The middle part of a tension link is turned to draw in two M16 x 2 shanks, one right-hand and one left-hand, which lie on one axis and carry 12.7 kN in service and 25 kN on test. Measured from the middle of its length, the shank tips meet at 0 when closed and must each be able to move out at least 50 mm while staying fully held; each shank is threaded for 100 mm from its tip, which is rounded by 3 mm, so the part may reach no further than 100 mm either way. Fitters must see both tips and turn the part with a 12 mm round bar put across the axis, outdoors, and 50,000 are needed a year.

The tips must be visible and a bar must pass, so this is an open frame: two bosses joined by two rails. I drop forge it in C45, normalise it and zinc plate it; cutting 50,000 windows a year from solid would waste most of the steel.

The window is 117 mm long, so each tip can move out 58.5 mm. Its 21 mm width clears the shanks, but leaves only 2.5 mm beside them, so the bar passes only between the tips. It can't go in until they stand about 13 mm apart, 6.5 mm out each; nearer to closed, the part can be turned only by hand, with the link slack. The link's length must therefore be chosen so that it reaches its full pull with the tips still further apart than that, which still leaves each shank 58.5 - 6.5 = 52 mm of travel. The bosses are 26.5 mm long and keep 23 mm of full thread engaged at that limit. They are 28 mm across, which leaves 6 mm of wall around the thread. The whole part is 170 mm long, inside the 200 mm allowed.

Each rail is 11.5 x 13 mm at the parting plane, about 128 mm² once drafted and rounded: 12,700 / 256 = 50 MPa on average. At the rails' roots, where the pull turns in towards the thread, the peak is about 210 MPa. Normalised C45 yields at about 305 MPa and bears this; mild steel, at about 235 MPa, would leave too little. On test the average is 25,000 / 256 = 98 MPa, but the peak would come to 210 x 25 / 12.7 = 413 MPa, so the roots yield locally at the surface while the rails as a whole hold. Fillets of 3 mm ease the rails into the bosses. The rails have 5° draft, and the window's ends 14°, because the forging shrinks onto the die there. The end faces are cut flat, and a 17 mm countersink starts each shank.

The part in FreeCAD (millimetres):

```python
"""Body. The right-hand thread is in the boss at -Y, the left-hand one at +Y."""

import math
import FreeCAD as App
import Part
from FreeCAD import Vector

DRAFT = 5
THREAD_D = 16
BODY_L, BODY_W = 170, 44
BOSS_D, BOSS_EDGE_R = 28, 3
BOSS_STOCK = 1.5  # faced off each end
COUNTERSINK_D = 17
WINDOW_L, WINDOW_W, WINDOW_DRAFT = 117, 21, 14
BOSS_L = (BODY_L - WINDOW_L) / 2
RAIL_L, RAIL_H = 143, 13
RAIL_END_R, RAIL_EDGE_R, RAIL_BLEND_R = 8.5, 4.5, 3


def middle(edge):
    return edge.discretize(3)[1]


def above_parting(edge):
    return middle(edge).z > 0.01


def rounded_rectangle(width, length, radius, z):
    x, y = width / 2 - radius, length / 2 - radius
    arcs = []
    for i, (cx, cy) in enumerate([(x, y), (-x, y), (-x, -y), (x, -y)]):
        circle = Part.Circle(Vector(cx, cy, z), Vector(0, 0, 1), radius)
        arcs.append(Part.ArcOfCircle(circle, i * math.pi / 2, (i + 1) * math.pi / 2))
    edges = []
    for arc, following in zip(arcs, arcs[1:] + arcs[:1]):
        edges.append(arc.toShape())
        edges.append(Part.LineSegment(arc.EndPoint, following.StartPoint).toShape())
    return Part.Wire(edges)


def drafted_plate(width, length, radius, height, draft):
    """Rounded plate on the XY plane; it narrows upwards if draft is positive."""
    inset = height * math.tan(math.radians(draft))
    bottom = rounded_rectangle(width, length, radius, 0)
    top = rounded_rectangle(
        width - 2 * inset, length - 2 * inset, radius - inset, height
    )
    return Part.makeLoft([bottom, top], True, True)


def body_forging():
    """Two solid bosses and two rails, with stock on the end faces."""
    inner = WINDOW_L / 2
    outer = inner + BOSS_L + BOSS_STOCK
    profile = Part.makePolygon(
        [
            Vector(-BOSS_D, inner, 0),
            Vector(-BOSS_D, outer, 0),
            Vector(-BOSS_D, outer - BOSS_D * math.tan(math.radians(DRAFT)), BOSS_D),
            Vector(
                -BOSS_D, inner + BOSS_D * math.tan(math.radians(WINDOW_DRAFT)), BOSS_D
            ),
            Vector(-BOSS_D, inner, 0),
        ]
    )
    barrel = Part.makeCylinder(BOSS_D / 2, BODY_L).rotated(
        Vector(0, 0, 0), Vector(1, 0, 0), -90
    )
    boss = Part.Face(profile).extrude(Vector(2 * BOSS_D, 0, 0)).common(barrel)
    boss = boss.makeFillet(BOSS_EDGE_R, [e for e in boss.Edges if above_parting(e)])
    bosses = boss.fuse(boss.rotated(Vector(0, 0, 0), Vector(0, 0, 1), 180))

    rails = drafted_plate(BODY_W, RAIL_L, RAIL_END_R, RAIL_H / 2, DRAFT)
    # its ends lie inside the bosses
    window = drafted_plate(WINDOW_W, WINDOW_L + BOSS_EDGE_R, 1, RAIL_H / 2, -DRAFT)
    rails = rails.cut(window)
    top = max(rails.Faces, key=lambda face: face.CenterOfMass.z)
    rails = rails.makeFillet(RAIL_EDGE_R, top.Edges)

    def where_rails_meet_bosses(edge):
        point = Part.Vertex(middle(edge))
        return all(point.distToShape(part)[0] < 1e-3 for part in (rails, bosses))

    half = rails.fuse(bosses).removeSplitter()
    half = half.makeFillet(
        RAIL_BLEND_R,
        [e for e in half.Edges if above_parting(e) and where_rails_meet_bosses(e)],
    )
    return half.fuse(half.mirror(Vector(0, 0, 0), Vector(0, 0, 1)))


body = body_forging().common(
    Part.makeBox(
        2 * BODY_W, BODY_L, 2 * BOSS_D, Vector(-BODY_W, -BODY_L / 2, -BOSS_D)
    )
)
for end in (-1, 1):
    center = Vector(0, end * BODY_L / 2, 0)
    inward = Vector(0, -end, 0)
    body = body.cut(Part.makeCylinder(THREAD_D / 2, BODY_L / 2, center, inward))
    # 90 degree countersink
    body = body.cut(
        Part.makeCone(COUNTERSINK_D / 2, 0, COUNTERSINK_D / 2, center, inward)
    )

result = body.removeSplitter()
Part.show(result)
```
